- Catches what drips through five slots in an instrument's deck and leads it to a hose. 500 a year.
- Datum: the deck's underside at the middle slot; x right, y to the rear, z up.
- The slots are 24 x 4 mm, 44 mm apart along x, so they span x = -100 to 100.
- The 3 mm deck has M3 threads at x = -118 and 108, y = 0.
- An M10 hose barb with 9 mm of thread and a 6.5 mm bore points to the rear. Its axis is at x = -108, z = -9, where the hose passes a motor; its shoulder seats at y = 18.
- Carries salt buffer, detergent and dilute bleach, up to 0.4 l/min, and should not keep a puddle.
- Room: x from -126 to 124, and 19 mm down to the wiring.

Bleach and salt rule out bare metal, and the slope and the threaded outlet suit a solid block, so I mill it from PVC plate. A mould for 500 a year isn't needed for one straight channel.

The runnel is 12 mm wide, three times the slots' width, and runs from x = -114 to 104. Its floor falls 1 in 50, from 7.9 mm deep at the right to 12 mm at the outlet. The barb's bore reaches down to 12.25 mm, so the floor can drain.

A boss brings the rear face out to y = 18 and gives the barb 12 mm of thread. With 9 mm of head, the bore passes 0.6 x 33 mm² x 420 mm/s, about 0.5 l/min. The body is 17 mm high, which leaves 3 mm under the thread. Two 3.4 mm holes through the solid ends take screws from below.

CAD program (CadQuery, mm):

```python
"""Spill gutter. It lies under the deck's slots, with its rim on z = 0, and falls to a hose at its left end."""

import cadquery as cq

GUTTER_LEFT, GUTTER_RIGHT, GUTTER_W, GUTTER_H, GUTTER_END, GUTTER_BOSS = -122, 112, 20, 17, 8, 8
RUNNEL_W = 12
RUNNEL_DEEP = 12
RUNNEL_FALL = 1 / 50
SPILL_X = -108
SPILL_DROP = 9
SPILL_THREAD = 10
PITCH = 1.5

GUTTER_SCREWS = [(GUTTER_LEFT + GUTTER_END / 2, 0), (GUTTER_RIGHT - GUTTER_END / 2, 0)]
RUNNEL_LEFT, RUNNEL_RIGHT, RUNNEL_KNEE = GUTTER_LEFT + GUTTER_END, GUTTER_RIGHT - GUTTER_END, SPILL_X + RUNNEL_W / 2
GUTTER_BACK = GUTTER_W / 2 + GUTTER_BOSS
BOSS_RIGHT = 2 * SPILL_X - GUTTER_LEFT

# The runnel: flat up to the knee, then rising to the right
fall = (
    cq.Workplane("XZ")
    .polyline([
        (GUTTER_LEFT, 0),
        (GUTTER_LEFT, -RUNNEL_DEEP),
        (RUNNEL_KNEE, -RUNNEL_DEEP),
        (GUTTER_RIGHT, -RUNNEL_DEEP + RUNNEL_FALL * (GUTTER_RIGHT - RUNNEL_KNEE)),
        (GUTTER_RIGHT, 0),
    ])
    .close()
    .extrude(RUNNEL_W, both=True)
)
way = (
    cq.Workplane("XY")
    .center((RUNNEL_LEFT + RUNNEL_RIGHT) / 2, 0)
    .slot2D(RUNNEL_RIGHT - RUNNEL_LEFT, RUNNEL_W)
    .extrude(-GUTTER_H)
    .intersect(fall)
)

# The hose thread: tapped at the major diameter with the core drilled on
thread_depth = GUTTER_BACK - RUNNEL_W / 2
spill_plane = cq.Workplane("XZ", origin=(SPILL_X, GUTTER_BACK, -SPILL_DROP))
thread = spill_plane.circle(SPILL_THREAD / 2).extrude(thread_depth)
core = spill_plane.circle((SPILL_THREAD - PITCH) / 2).extrude(thread_depth + 3 * PITCH)

boss = (
    cq.Workplane("XY", origin=(GUTTER_LEFT, 0, -GUTTER_H))
    .box(BOSS_RIGHT - GUTTER_LEFT, GUTTER_BACK, GUTTER_H, centered=False)
)
gutter = (
    cq.Workplane("XY", origin=(GUTTER_LEFT, -GUTTER_W / 2, -GUTTER_H))
    .box(GUTTER_RIGHT - GUTTER_LEFT, GUTTER_W, GUTTER_H, centered=False)
    .union(boss)
    .edges("|Z")
    .edges(cq.selectors.NearestToPointSelector((BOSS_RIGHT, GUTTER_W / 2, -GUTTER_H / 2)))
    .fillet(6.5)
    .cut(way)
    .cut(thread)
    .cut(core)
)
screws = cq.Workplane("XY").pushPoints(GUTTER_SCREWS).circle(3.4 / 2).extrude(-GUTTER_H)

result = gutter.cut(screws)
```
